Please design the pull handle of a hot-swap fan tray. It hangs folded against the tray's front and swings out 90 degrees for pulling.

The pivot axis is the datum. It lies 6.2 ahead of the front face and 23.75 above the tray's underside; the folded handle must stay above that underside. Two posts stand at 20 each side of the middle. Each has a slot 6 wide, open below and ahead, its floor 2.9 behind the axis, and a cross pin of 1.5.

In each post a sprung 4 mm ball pushes forward at the axis with 36 N when its centre is 3.55 from the axis. It can retreat to 4.6. The two balls must hold the handle out against 220 N mm, the weight of the carried tray.

Fingers need 20 between bar and face, and 25 of width. The pull is 50 N. Forty thousand a year are needed, and hands will touch it often.

A single bent rod gives a smooth grip and two legs at once. I choose stainless 304, 4.5 in diameter, polished, so no coating can wear off. With 50 N at mid-span the bar sees at most 50 x 40 / 4 = 500 N mm, or 56 MPa.

The bar's centre lies 18.5 from the axis. Swung out, that leaves 6.2 + 18.5 - 2.25 = 22.4 for the fingers; folded, the bar ends 3 above the tray's underside. The bends have a centre-line radius of 5.5, more than the rod's diameter.

Each leg runs 2.5 past the axis and ends in a dome, so that the ball rolls round it as the handle turns. A round seat in the tip catches the ball at 90 degrees. Its rim slopes at 45 degrees, so the pair holds 2 x 36 x 3.55 = 256 N mm before friction.

The eyes are 1.8 for the 1.5 pins, and leave 0.65 of steel under the seats.

The model, in FreeCAD:

```python
"""Handle. It turns about x. Each leg ends in a dome, with a seat for the ball in its tip."""

import math

import FreeCAD as App
import Part
from FreeCAD import Vector

POST_X = 20
ROD, REACH, HANDLE_BEND, NOSE, NOSE_R = 4.5, 18.5, 5.5, 2.5, 2
EYE_D = 1.8
BALL_D = 4
BALL_SEAT = 3.55

bend_x = POST_X - HANDLE_BEND
bend_z = -REACH + HANDLE_BEND
bend_mid = HANDLE_BEND * math.sqrt(0.5)

p1 = Vector(-POST_X, 0, NOSE)
p2 = Vector(-POST_X, 0, bend_z)
p3 = Vector(-bend_x, 0, -REACH)
p4 = Vector(bend_x, 0, -REACH)
p5 = Vector(POST_X, 0, bend_z)
p6 = Vector(POST_X, 0, NOSE)

path = Part.Wire([
    Part.LineSegment(p1, p2).toShape(),
    Part.Arc(p2, Vector(-bend_x - bend_mid, 0, bend_z - bend_mid), p3).toShape(),
    Part.LineSegment(p3, p4).toShape(),
    Part.Arc(p4, Vector(bend_x + bend_mid, 0, bend_z - bend_mid), p5).toShape(),
    Part.LineSegment(p5, p6).toShape(),
])
profile = Part.Wire([Part.makeCircle(ROD / 2, p1)])
handle = path.makePipeShell([profile], True, False)
tip_edges = [e for e in handle.Edges if e.BoundBox.ZMin > NOSE - 0.1]
handle = handle.makeFillet(NOSE_R, tip_edges)

balls = [Part.makeSphere(BALL_D / 2, Vector(x, 0, BALL_SEAT)) for x in (-POST_X, POST_X)]
eye = Part.makeCylinder(EYE_D / 2, 3 * POST_X, Vector(-1.5 * POST_X, 0, 0), Vector(1, 0, 0))

result = handle.cut(balls).cut(eye)
Part.show(result)
```
